We need a closure for the unused stations of a compressed-air manifold. It must come off from above, so that a valve can take its place later.

Datum is the station's centre on the manifold's flat top, x to the right and y to the back.

- Air feed: an 8 mm hole at (0, -3).
- Seal: an O-ring 16 x 1.25 mm round the centre. The manifold has no groove for it, and it must stay with your part when that is lowered into place.
- Threads in the manifold: M3 at (-11, -14.5) and (11, 14.5).
- Room: stations repeat every 29 mm. The manifold is 40 mm from front to back.

Working pressure is 0.6 MPa and proof pressure 0.9 MPa. The air is dry and oil-free, indoors at -10 to 50 °C. We use 20,000 a year.

The manifold's top is flat, so the closure itself has to hold and squeeze the O-ring. A machined groove would do that, but at 20,000 a year a progressive die forms it in the same run that cuts the plate. The material is 1.6 mm DC01 steel, zinc-plated against rust.

The centre is half-sheared upward by 0.95 mm over an 18.2 mm circle. This leaves a recess below that squeezes the 1.25 mm cord by 24%. The ring measures 18.5 mm outside, so the recess grips it while the plate is lowered.

The half-shear leaves a web 0.65 mm thick round the centre. At 0.9 MPa the air lifts with 260 mm² × 0.9 = 234 N. Over π × 18.2 × 0.65 = 37 mm² that is about 6 MPa in shear, which mild steel carries easily.

The plate is 28 mm wide, which leaves 1 mm between neighbours at the 29 mm pitch. Two 3.4 mm holes clear the M3 screws.

The part in CadQuery (millimetres):

```python
"""Blanking plate."""

import cadquery as cq

BAR_W = 40
SCREW_X, SCREW_Y = 11, 14.5
MOUNT_SCREWS = [(-SCREW_X, -SCREW_Y), (SCREW_X, SCREW_Y)]
M3_CLEAR = 3.4
BLANK_T, BLANK_R = 1.6, 1.2
SEAL_D, SEAL_DEPTH = 18.2, 0.95  # the recess grips the 16 x 1.25 station O-ring by its outside
VALVE_W = 28
ROUND = 0.4

plate = (
    cq.Workplane("XY")
    .rect(VALVE_W, BAR_W)
    .extrude(BLANK_T)
    .edges("|Z")
    .fillet(BLANK_R)
    .faces(">Z")
    .workplane()
    .pushPoints(MOUNT_SCREWS)
    .hole(M3_CLEAR)
)

# half-sheared: the O-ring lies under the boss
plate = (
    plate.faces(">Z")
    .workplane()
    .circle(SEAL_D / 2)
    .extrude(SEAL_DEPTH)
    .faces(">Z")
    .edges()
    .fillet(ROUND)
    .faces("<Z")
    .workplane()
    .circle(SEAL_D / 2)
    .cutBlind(-SEAL_DEPTH)
)

result = plate
```
